A robot's rear skirt is a 3 mm formed ABS shell that one person takes off rearward for service. One of these parts stiffens each upright edge and locates it on the fixed front skirt.

- Datum: floor and the robot's middle plane. The skirt's outside at this edge lies 276 mm out at 200 high, 247 at 400, 210 at 600, 171 at 760 and 132 at 865.
- The wall is 2.5 to 3.8 mm thick, and forming adds 0.75 mm of error. Only its outside is true.
- Three fixed 5 mm dowels point rearward and stand out 10 mm, at heights of 170, 540 and 910, each about 14 mm in from the wall's inside.
- The skirt weighs about 2.5 kg and hangs on the dowels; screws elsewhere hold it on.
- Indoors, warm kitchens.
- 600 a year, two per robot.

Three tight holes over 740 mm would hardly all meet their dowels on a formed shell. So only the top dowel gets a round hole, 7 mm, and carries the skirt's weight. The two below get upright slots, 15 × 7.5, which guide the edge sideways and leave its length free.

The rib is routed from 10 mm ABS, the same plastic as the shell, so one adhesive suits both and they expand together. A 6 mm cutter passes through slots and hole. It must not be laser-cut: ABS this thick melts and chars, and its fumes contain hydrogen cyanide. The thickness matches the dowels' 10 mm.

Its outer edge follows the wall's curve but stands 2 mm back from it. A bead of gap-filling adhesive takes up the uneven wall while the shell is held by its outside. The strip is about 24 mm wide, which leaves roughly 7 mm of plastic beside the slots. It runs from 140 to 938 high, past the end dowels.

The model, in CadQuery:

```python
"""Cover rib. In the rear skirt: a hole for the upper dowel, and upright slots for the others."""

import math
import cadquery as cq

FRONT, REAR = -1, 1
WALL = 3
SEAM = 42  # front and rear halves meet in this upright plane
DRAFT = 2
GLUE = 0.1
BOND = 2
SKIRT = [(10, 286, -239, 238, 3.9, 3), (90, 286, -240, 237, 3.9, 3), (200, 276, -229, 226, 3.7, 2.9), (400, 247, -194, 200, 3.3, 2.7),
         (600, 210, -148, 173, 2.9, 2.5), (760, 171, -105, 149, 2.6, 2.4), (865, 132, -74, 129, 2.5, 2.4), (928, 110, -59, 120, 2.5, 2.4),
         (990, 110, -59, 120, 2.5, 2.4)]
LINER = 10  # ABS plate that is bonded in behind the seams
RIB_W, RIB_Z, RIB_DOWEL_Z = 26, (140, 938), (170, 540, 910)
COVER_SLOT = (15, 7.5)
COVER_HOLE = 7


def even(rows, count):
    """Rows at even steps, on curves that pass through the given ones and never overshoot them."""
    steps = [max(math.dist(a[:2], b[:2]), math.dist(a[2:4], b[2:4]), abs(a[4] - b[4])) for a, b in zip(rows, rows[1:])]
    rates = [[(v - u) / h for u, v in zip(a, b)] for a, b, h in zip(rows, rows[1:], steps)]
    slopes = [rates[0], *([2 * p * q / (p + q) if p * q > 0 else 0 for p, q in zip(a, b)] for a, b in zip(rates, rates[1:])), rates[-1]]
    out = []
    for i in range(count):
        s, k = i * sum(steps) / (count - 1), 0
        while k < len(steps) - 1 and s > steps[k]:
            s, k = s - steps[k], k + 1
        t, h = s / steps[k], steps[k]
        out.append([(1 + 2 * t) * (1 - t) ** 2 * a + t * (1 - t) ** 2 * h * p + t * t * (3 - 2 * t) * b + t * t * (t - 1) * h * q
                    for a, b, p, q in zip(rows[k], rows[k + 1], slopes[k], slopes[k + 1])])
    return out


def arch(row, side, spans):
    """Points on half a superellipse that stands on two feet just past the seam, with draft."""
    x0, z0, x1, z1, deep, n = row
    a, b, pull = cq.Vector(x0, -1.5 * side, z0), cq.Vector(x1, -1.5 * side, z1), cq.Vector(0, side, 0)
    half, across, fine = (b - a).Length / 2, (b - a).normalized(), []
    for k in range(121):
        t = k * math.pi / 120
        rise = (deep + 1.5) * abs(math.sin(t)) ** (2 / n) if k < 120 else 0
        out = (half - rise * math.tan(math.radians(DRAFT))) * math.copysign(abs(math.cos(t)) ** (2 / n), math.cos(t))
        fine.append((a + b) * 0.5 + across * out + pull * rise)
    run = [0]
    for p, q in zip(fine, fine[1:]):
        run.append(run[-1] + (q - p).Length)
    points = [fine[0]]
    for k in range(1, spans):
        s = run[-1] * k / spans
        i = sum(r <= s for r in run) - 1
        points.append(fine[i] + (fine[i + 1] - fine[i]) * ((s - run[i]) / (run[i + 1] - run[i])))
    return [*points, fine[-1]]


def half_body(rows, side, inset, count, spans):
    """The smooth room inside the wall on one side of a seam, which reaches further past the seam."""
    grid, wires = [arch(row, side, spans) for row in even(rows, count)], []
    for i, line in enumerate(grid):
        below, above = grid[max(i - 1, 0)], grid[min(i + 1, count - 1)]
        points = [p - (line[min(j + 1, spans)] - line[max(j - 1, 0)]).cross(above[j] - below[j]).normalized() * (side * inset)
                  for j, p in enumerate(line)]
        if i in (0, count - 1):
            square = (line[0] - line[-1]).cross(cq.Vector(0, 1, 0)).normalized()
            middle = points[spans // 2]
            points = [p - square * (p - middle).dot(square) for p in points]
        past, spread = cq.Vector(0, -side * (2 + 2 * inset), 0), (line[0] - line[-1]).normalized() * (0.1 * inset)
        foot = [points[-1], points[-1] + past - spread, points[0] + past + spread, points[0]]
        wires.append(cq.Wire.assembleEdges([
            cq.Edge.makeSpline(points, parameters=[float(k) for k in range(spans + 1)]),
            *(cq.Edge.makeLine(p, q) for p, q in zip(foot, foot[1:])),
        ]))
    return cq.Solid.makeLoft(wires)


def upright(rows, side):
    return [(-half, z, half, z, SEAM - front if side == FRONT else rear - SEAM, n[side == REAR]) for z, half, front, rear, *n in rows]


def skirt_body(side, inset):
    return half_body(upright(SKIRT, side), side, inset, 34, 20).translate(cq.Vector(0, SEAM, 0))


def to_wall(room, wall, y, z):
    """How far out a liner reaches when it lies a bond line short of the wall."""
    ray = cq.Edge.makeLine(cq.Vector(0, y, z), cq.Vector(300, y, z))
    hit = max((v.Center() for v in ray.intersect(room).Vertices()), key=lambda p: p.x)
    return hit.x - GLUE / abs(wall.normalAt(hit).x)


def set_back(points, by):
    """Points that run anticlockwise along a wall, moved in from it."""
    around = [points[0], *points, points[-1]]
    out = []
    for a, (x, y), b in zip(around, points, around[2:]):
        dx, dy, length = b[0] - a[0], b[1] - a[1], math.dist(a, b)
        out.append((x - dy / length * by, y + dx / length * by))
    return out


rooms = [(side, skirt_body(side, WALL)) for side in (FRONT, REAR)]
# the curved wall is the largest face of each room
walls = [(side, room, max(room.Faces(), key=lambda f: f.Area())) for side, room in rooms]


def rib_edge(z):
    """How far out the walls of both skirts lie beside the seam."""
    # the draft makes the room narrowest at the liner's far side
    return min(to_wall(room, wall, SEAM + side * LINER, z) for side, room, wall in walls)


def skirt_edge():
    """Beside the seam: x outward, y up."""
    return [(rib_edge(z), z) for z in (RIB_Z[0] + k * (RIB_Z[1] - RIB_Z[0]) / 56 for k in range(57))]


def rib_dowels():
    return [(round(rib_edge(z) - (RIB_W + BOND) / 2), z) for z in RIB_DOWEL_Z]


edge, dowels = skirt_edge(), rib_dowels()
outer = set_back(edge, BOND)
inner = [(x - RIB_W, z) for x, z in edge]

result = (
    cq.Workplane("XY")
    .moveTo(*outer[0])
    .spline(outer[1:], includeCurrent=True)
    .lineTo(*inner[-1])
    .spline(inner[-2::-1], includeCurrent=True)
    .close()
    .extrude(LINER)
    .pushPoints(dowels[:-1])
    .slot2D(*COVER_SLOT, 90)
    .cutBlind(LINER)
    .pushPoints(dowels[-1:])
    .circle(COVER_HOLE / 2)
    .cutBlind(LINER)
)
```
